A code reader looks sideways from the tool of a hanging robot arm. This part holds it beside the gripper's post. Datum: the tool axis at the tool plate's outer face; x toward the reader's view, y across, z toward the gripper.

- Tool plate: two M3 threads at x 41, y ±18. The plate's edge is at x 49.
- Reader: 50 × 50 × 24 mm, 113 g, centred at z 11. Its back must stand at x 52, so that it clears the plate's edge. It has M3 threads in the back at y ±21, z 21.
- The post's flange reaches a radius of 25.5 mm.
- The gripper turns from z 76 on.
- Load: the reader's weight under shocks of about 10 g. Its aim must not shift.
- Dry room.
- One for each arm with this tool, which is far fewer than the 3,000 arms made a year.

The screws lie flat on the plate and the reader stands upright, so one bend joins them. The foot runs from x 34 to the bend and keeps 8.5 mm from the post's flange. The leg's outer face is at x 52 and overhangs the plate's edge by 3 mm, which lets the reader reach back past it.

Strength asks for little. A shock of 10 g on 113 g is 11 N, and with the reader's centre 13 mm in front of the sheet that gives about 4 MPa in the bend, if only the 50 mm of sheet behind the reader is counted. The 2 mm sheet is chosen so that the aim stays put when someone bumps the reader.

The sheet is 92 mm wide and runs on to y −64 on one side. It ends at z 34, well short of the turning gripper, with its top corners rounded to 14 mm. All four holes are 3.4 mm.

Laser cutting and a single bend suit the volume without tooling. The steel is tumbled and zinc-plated.

The part in CadQuery (millimetres):

```python
"""Reader bracket. The tool plate's outer face, the brief's z 0, lies at z 60 here."""

import cadquery as cq

CLEAR = {2.5: 2.9, 3: 3.4, 4: 4.5, 5: 5.5, 6: 6.6, 8: 9, 10: 11}
STEM_L = 54
TOOL_PLATE_T = 6
READER_X = 52
READER_Z = 71
READER_T = 2
TOOL_Z = STEM_L + TOOL_PLATE_T
READER_FEET = [(41, y) for y in (18, -18)]
READER_SCREWS = [(y, READER_Z + 10) for y in (21, -21)]

# The bend has an inner radius of READER_T.
BEND_X = READER_X - 2 * READER_T
BEND_Z = TOOL_Z + 2 * READER_T

bracket = (
    cq.Workplane("XZ", origin=(0, 28, 0))
    .moveTo(34, TOOL_Z)
    .lineTo(BEND_X, TOOL_Z)
    .tangentArcPoint((READER_X, BEND_Z), relative=False)
    .lineTo(READER_X, 94)
    .lineTo(READER_X - READER_T, 94)
    .lineTo(READER_X - READER_T, BEND_Z)
    .tangentArcPoint((BEND_X, TOOL_Z + READER_T), relative=False)
    .lineTo(34, TOOL_Z + READER_T)
    .close()
    .extrude(28 + 64)
    .edges("|X and >Z")
    .fillet(14)
)

feet = (
    cq.Workplane("XY", origin=(0, 0, TOOL_Z))
    .pushPoints(READER_FEET)
    .circle(CLEAR[3] / 2)
    .extrude(3, both=True)
)
screws = (
    cq.Workplane("YZ", origin=(READER_X, 0, 0))
    .pushPoints(READER_SCREWS)
    .circle(CLEAR[3] / 2)
    .extrude(3, both=True)
)

result = bracket.cut(feet).cut(screws)
```
